This part fills a right wing's trailing edge beside a control surface and carries the surface's inboard hinge.

- Datum: leading edge at the wing panel's inboard end; x aft, y outboard, z up. Sweep 15.5°.
- Hinge axis: through (482, 0, 10), along the sweep. The control surface starts 50 mm along it.
- A neighbouring panel starts at y = 0; leave 0.5 mm.
- Wing outline: top (364, 54), (482, 31), (620, 22); bottom (57, -31), (482, -11), (620, 18); R150 at x = 482.
- The wing skins end at x = 470. Their inner faces lie 0.4 mm inside the outline on top, 0.9 mm below.
- A spar's rear face at x = 437 takes the load.
- Flanged bush 8 x 10 x 12 mm, flange 1 mm; shoulder screw 8 x 16 mm, head 13 mm, put in from this part's side with a key.
- Hinge load 250 N. Rain.
- 24 a year.

The swept, tapering shape with a skewed bore would need costly tools for 24 a year, so it is powder-printed in PA12 and painted.

Its front foot is bonded to the spar and slips under both skins. Behind them, its own surface continues the wing's outline to the trailing edge.

The end face stands 1.5 mm from the control surface, room for the bush's 1 mm flange. Round the hinge the end wall is 14.1 mm thick: the 12 mm bush fits inside it, and the screw's 16 mm shoulder spans wall and gap with 0.4 mm of play. The 250 N spread over 10 x 12 mm presses on the nylon with only 2.1 MPa.

Elsewhere the block is hollow. From 16 mm behind the hinge the walls are 1.6 mm, and the inboard end is open so that powder falls out. A 14 mm wide slot from below passes the 13 mm screw head and its key.

The model, in CadQuery:

```python
"""Right inboard block."""

import math
import cadquery as cq

BOND = 0.15
SWEEP = 15.5
CHORD = 620
SWEEP_COS, SWEEP_SIN = math.cos(math.radians(SWEEP)), math.sin(math.radians(SWEEP))
UPPER_FOIL = [(CHORD, 22, 0), (482, 31, 150), (364, 54, 900), (183, 71, 560), (67, 53, 225), (16, 27, 70), (0, 8, 19), (0, -9, 15), (18, -20.5, 40)]
LOWER_FOIL = [(57, -31, 60), (482, -11, 150), (CHORD, 18, 0)]
SQUARE_FOIL = [(x * SWEEP_COS, y, radius) for x, y, radius in UPPER_FOIL + LOWER_FOIL]
SKIN = 0.38
SKIN_STEP = SKIN + BOND  # the lower skin lies so far inside the upper one
SEAM = 0.5
SHROUD = 470  # the outer skins end here, over the elevons' noses
REAR_AT = (428, 13.5)
REAR_STUB = 15.875
REAR_SPAR = 0.61  # gauge of the channel that closes the outer panel's box
REAR_WEB = REAR_STUB / 2 + BOND + REAR_SPAR  # its back, behind the rear spars' line
RIB_TAIL = 590
HINGE_AT = (482, 10)
ELEVON_START, ELEVON_GAP = 50, 1.5
BUSH, HINGE_SHOULDER = (8, 10, 12, 15, 1), 16  # bore, outside, length, flange and its thickness
BLOCK_WALL, BLOCK_SOLID, BLOCK_FOOT = 1.6, 16, 3  # the hinge blocks are hollow, but for the bush's wall, which ends so far behind the hinge, and a foot

# The block's end beside the elevon, square to the hinge line; its normal points inboard
along = HINGE_AT[0] * SWEEP_SIN + ELEVON_START - ELEVON_GAP
seat = cq.Workplane(
    cq.Plane(
        origin=(along * SWEEP_SIN, along * SWEEP_COS, 0),
        xDir=(SWEEP_COS, -SWEEP_SIN, 0),
        normal=(-SWEEP_SIN, -SWEEP_COS, 0),
    )
)
hinge = (HINGE_AT[0] * SWEEP_COS, HINGE_AT[1])


def foil(front, rear, wall=0, depth=0):
    """What fits wall inside the foil from front to rear, carried inboard along the sweep from depth behind the seat."""
    points = [cq.Vector(x, y) for x, y, _ in SQUARE_FOIL]
    ways = [(b - a).normalized() for a, b in zip(points, points[1:] + points[:1])]
    by = [wall] * (len(points) - 1) + [(CHORD - rear) * SWEEP_COS]
    profile = seat.workplane(offset=depth)
    for k, (point, corner) in enumerate(zip(points, SQUARE_FOIL)):
        before, after, radius = ways[k - 1], ways[k], corner[2]
        turn = before.cross(after).z
        spot = point + (after * by[k - 1] - before * by[k]) * (1 / turn)
        if radius:
            cut = (radius - math.copysign(wall, turn)) * math.tan(math.asin(abs(turn)) / 2)
            start, end = spot - before * cut, spot + after * cut
            profile = profile.lineTo(start.x, start.y).bezier(
                [(spot.x, spot.y), (end.x, end.y)], includeCurrent=True
            )
        elif k == 0:
            profile = profile.moveTo(spot.x, spot.y)
        else:
            profile = profile.lineTo(spot.x, spot.y)
    behind = seat.center(front * SWEEP_COS + 250, 0).rect(500, 300).extrude(200, both=True)
    return profile.close().extrude(100).intersect(behind)


root = REAR_AT[0] + (REAR_WEB + BOND) / SWEEP_COS
wall = HINGE_SHOULDER - ELEVON_GAP - 0.4

# Fills the trailing edge beside an elevon, and reaches forward between the skins
block = foil(SHROUD + 1, CHORD).union(
    foil(root, RIB_TAIL, 1.5 * SKIN_STEP).translate((0, 0, SKIN_STEP / 2))
)

# Hollows, open at the inboard end
block = block.cut(foil(HINGE_AT[0] + BLOCK_SOLID, RIB_TAIL, BLOCK_WALL, BLOCK_WALL))
block = block.cut(foil(root + BLOCK_FOOT, RIB_TAIL, BLOCK_FOOT, wall))

# The bush's hole
block = block.cut(seat.center(*hinge).circle(BUSH[1] / 2 + 0.05).extrude(HINGE_SHOULDER))

# A key reaches the hinge screw from below
block = block.cut(
    seat.workplane(offset=wall).center(hinge[0], hinge[1] - 16.5).rect(14, 47).extrude(100)
)

# The inboard end lies in the line of flight
result = block.intersect(
    cq.Workplane("XY").box(1000, 200, 300, centered=(False, False, True)).translate((0, SEAM, 0))
)
```
